Design the upright that holds one shoulder drive of a small robot arm above its turning deck. From the shoulder axis, with x forward, y up and z sideways from the arm's middle, the drive's 93.96 mm spigot enters from a seat at z = 80 with eight M4 on a 103 mm circle, and its 93 mm gear passes through; the deck lies at y = −116, with M6 screws at x = −142, −94, −79 and −49 and 6 mm dowels at −127 and −64, all at z = 72.5; a tie bar's 14 mm end sits in the inner side at (−15, −60.2); and a flat sensor, two M3 18 mm apart, sits at z = 65, 55 mm from the axis at 202.5°. The drive reacts with 120 Nm, a 14 mm cable grommet gripping 3.8 mm of wall passes at (−111, −104), an M8 eye bolt on top helps to lift the 29 kg arm, and 12 are made yearly.

Drive seat and sensor seat fix the two faces 15 mm apart, so this is a flat part, milled from 6061-T6 plate without tooling.

The head is a 62 mm radius round the 94 mm bore. That leaves a 15 mm rim, enough for the M4 threads and for an eye bolt thread on top, at 103°. But a plain round top would give the eye bolt's 20 mm collar no flat to sit on: it would stand 0.8 mm clear in front and behind, so a pull that way would bend the thread. A flat 1 mm deep and 22 mm long is therefore milled there, square to the thread, of which 14 mm remain.

The foot lies behind the shoulder. When the drive pushes with 120 Nm, the cheek tips about the foot's front edge, and the rearmost M6, 108 mm behind that edge, sees about 0.7 kN.

One dowel hole in the foot is round and the other a slot 1 mm longer than wide, so an error in their distance cannot jam them. The tie bar's seat is bored to 13.96 mm for a press fit, 12 mm deep. The grommet's barb could not latch in 15 mm of metal, so an 18 mm recess from inside leaves 3.8 mm there.

The part in FreeCAD (millimetres):

```python
"""Near cheek."""

import math

import FreeCAD as App
import Part
from FreeCAD import Vector

SHOULDER_X, SHOULDER_Z = 104, 320  # the shoulder axis, measured from the deck's turning axis and the base's underside, as are foot, screws, dowels and cable holes below
LEAD = 0.5  # lead-in chamfer of bores, spigots and shaft ends
TIGHT = 0.04  # comes off the hole into which the turned tie bar is pressed
DOWEL_SLOT = 1  # by which the slot for a pair's second dowel is longer than wide; it takes up the error of their distance
PITCH = {2.5: 0.45, 3: 0.5, 4: 0.7, 5: 0.8, 6: 1, 8: 1.25}
DRILL_POINT = 140
DRUM_Z = (134, 204)
CHEEK_R, CHEEK_IN, CHEEK_T, CHEEK_FOOT, CHEEK_ROUND = 62, 65, 15, (-62, 72), 2
CHEEK_SCREWS, CHEEK_DOWELS = (-38, 10, 25, 55), (-23, 40)
NEAR_BUSH = (-7, 216)  # x and height at which the cables leave the cheek
FLANGE_CIRCLE = 103
FLANGE_SPIGOT = 94
EYE_BOLT_ANGLE = 103  # on top of each cheek, over the centre of mass in the transport pose
EYE_BOLT_FLAT = (28, 1)  # seats the eye bolt's collar: the cutter, which sweeps the cheek's whole thickness, and the depth; the flat comes out 22 long
TIE_R = 62
TIE_ANGLE = 256
TIE_SEATS = (12, 10)
BUFFER_STEM = 14
HOME_R = 55
HOME_ANGLE = 202.5
FLAT_SENSOR_PITCH = 18
BUSH_D = 14
BUSH_GRIP = 3.8
BUSH_RELIEF = (18, 5)
FLIP = App.Rotation(Vector(1, 0, 0), 180)


def polar(radius, angle):
    return radius * math.cos(math.radians(angle)), radius * math.sin(math.radians(angle))


def belt(*circles):
    """An outline of tangents and arcs round circles (x, y, r), anticlockwise; a negative r is an inside corner, and 0 a sharp one."""
    following = circles[1:] + circles[:1]
    ways = [math.atan2(b[1] - a[1], b[0] - a[0]) - math.asin((b[2] - a[2]) / math.dist(a[:2], b[:2])) for a, b in zip(circles, following)]
    touch = lambda c, way: Vector(c[0] + c[2] * math.sin(way), c[1] - c[2] * math.cos(way), 0)
    edges = []
    for circle, after, come, go in zip(circles, following, ways[-1:] + ways, ways):
        if circle[2]:
            turn = (go - come) % math.tau if circle[2] > 0 else -((come - go) % math.tau)
            edges.append(Part.Arc(touch(circle, come), touch(circle, come + turn / 2), touch(circle, go)).toShape())
        edges.append(Part.LineSegment(touch(circle, go), touch(after, go)).toShape())
    return Part.Face(Part.Wire(edges))


def slab(outline, start, end):
    """Extrudes an outline between two heights."""
    return outline.translated(Vector(0, 0, start)).extrude(Vector(0, 0, end - start))


def edges_at(shape, height):
    return [e for e in shape.Edges if abs(e.CenterOfMass.z - height) < 0.01]


def pilot(kind, d, depth, through):
    """Diameter and full depth of the drill that goes first."""
    if kind == "tapped":
        return math.ceil(round(d - PITCH[d], 2) * 10) / 10, depth + (0 if through else 3 * PITCH[d])
    if kind == "reamed":
        return round(d - (0.2 if d < 13 else 0.5), 1), depth + (0 if through else 1)
    return d, depth


def turned_hole(kind, d, depth, through):
    r, (drill, drilled) = d / 2, pilot(kind, d, depth, through)
    lead = LEAD if kind in ("reamed", "bored", "milled") else 0
    corners = [(r + lead, 0), (r, -lead)] if lead else [(r, 0)]
    corners.append((r, -depth))
    if drilled > depth:
        corners += [(drill / 2, -depth), (drill / 2, -drilled)]
    point = 0 if through or kind in ("bored", "milled") else drill / 2 / math.tan(math.radians(DRILL_POINT / 2))
    outline = [(0, 0), (0, -drilled - point), *corners[::-1], (0, 0)]
    section = Part.Face(Part.makePolygon([Vector(x, 0, z) for x, z in outline]))
    return section.revolve(Vector(0, 0, 0), Vector(0, 0, 1), 360)


def slot_outline(width):
    return belt((-DOWEL_SLOT / 2, 0, width / 2), (DOWEL_SLOT / 2, 0, width / 2))


def dowel_slot(width, depth):
    mouth = slab(slot_outline(width + 2 * LEAD), -LEAD, LEAD)
    mouth = mouth.makeChamfer(LEAD, edges_at(mouth, -LEAD))
    return mouth.fuse(slab(slot_outline(width), -depth, -LEAD)).removeSplitter()


def holes(kind, places, d, depth, through=False):
    """Equal holes; each place lies on the face, its z pointing out of the metal."""
    # kind: drilled, tapped, reamed, bored, milled, or slotted along the place's x
    cutter = dowel_slot(d, depth) if kind == "slotted" else turned_hole(kind, d, depth, through)
    return [cutter.transformed(place.toMatrix()) for place in places]


def on_top(z, points):
    return [App.Placement(Vector(x, y, z), App.Rotation()) for x, y in points]


def underneath(z, points):
    return [App.Placement(Vector(x, y, z), FLIP) for x, y in points]


def bolt_circle(diameter, count, start=0):
    return [polar(diameter / 2, start + 360 * k / count) for k in range(count)]


def radial(diameter, z, angle):
    x, y = polar(diameter / 2, angle)
    turn = App.Rotation(Vector(0, 0, 1), angle) * App.Rotation(Vector(0, 1, 0), 90)
    return [App.Placement(Vector(x, y, z), turn)]


def foot(xs):
    return [App.Placement(Vector(x - SHOULDER_X, CHEEK_BOTTOM, CHEEK_MIDDLE), App.Rotation(Vector(1, 0, 0), 90)) for x in xs]


CENTRE = [(0, 0)]


def sensor_bolts(radius, angle):
    x, y = polar(radius, angle)
    return [(x + dx, y + dy) for dx, dy in bolt_circle(FLAT_SENSOR_PITCH, 2, angle + 90)]


FLANGE_BOLTS = bolt_circle(FLANGE_CIRCLE, 8)
CHEEK_MIDDLE = CHEEK_IN + CHEEK_T / 2
CHEEK_OUT = CHEEK_IN + CHEEK_T
CHEEK_BOTTOM = DRUM_Z[1] - SHOULDER_Z
TIE_AT = polar(TIE_R, TIE_ANGLE)


def cheek_outline():
    return belt((CHEEK_FOOT[0] - SHOULDER_X + 6, CHEEK_BOTTOM + 3, 3), (CHEEK_FOOT[1] - SHOULDER_X - 2, CHEEK_BOTTOM + 3, 3), (*polar(CHEEK_R + 21, -77), -20), (0, 0, CHEEK_R))


def cheek_holes():
    bush = [(NEAR_BUSH[0] - SHOULDER_X, NEAR_BUSH[1] - SHOULDER_Z)]
    return {"bore": holes("bored", on_top(CHEEK_OUT, CENTRE), FLANGE_SPIGOT, CHEEK_T, True),
            "bush": holes("drilled", on_top(CHEEK_OUT, bush), BUSH_D, CHEEK_T, True),
            "barb": holes("milled", underneath(CHEEK_IN, bush), BUSH_RELIEF[0], CHEEK_T - BUSH_GRIP),
            "flange": holes("tapped", on_top(CHEEK_OUT, FLANGE_BOLTS), 4, 9.5),
            "sensor": holes("tapped", underneath(CHEEK_IN, sensor_bolts(HOME_R, HOME_ANGLE)), 3, 7),
            "tie": holes("bored", underneath(CHEEK_IN, [TIE_AT]), BUFFER_STEM - TIGHT, TIE_SEATS[0]),
            "eye bolt's flat": holes("milled", radial(2 * (CHEEK_R + 1), CHEEK_MIDDLE, EYE_BOLT_ANGLE), EYE_BOLT_FLAT[0], EYE_BOLT_FLAT[1] + 1),
            "eye bolt": holes("tapped", radial(2 * (CHEEK_R - EYE_BOLT_FLAT[1]), CHEEK_MIDDLE, EYE_BOLT_ANGLE), 8, CHEEK_R - EYE_BOLT_FLAT[1] - FLANGE_SPIGOT / 2 + 1, True),
            "foot": holes("tapped", foot(CHEEK_SCREWS), 6, 12),
            "dowel": holes("reamed", foot(CHEEK_DOWELS[1:]), 6, 11),
            "dowel's slot": holes("slotted", foot(CHEEK_DOWELS[:1]), 6, 11)}


cheek = slab(cheek_outline(), CHEEK_IN, CHEEK_OUT)
cheek = cheek.makeFillet(CHEEK_ROUND, edges_at(cheek, CHEEK_OUT))
for cutters in cheek_holes().values():
    for cutter in cutters:
        cheek = cheek.cut(cutter)

result = cheek.removeSplitter()
Part.show(result)
```
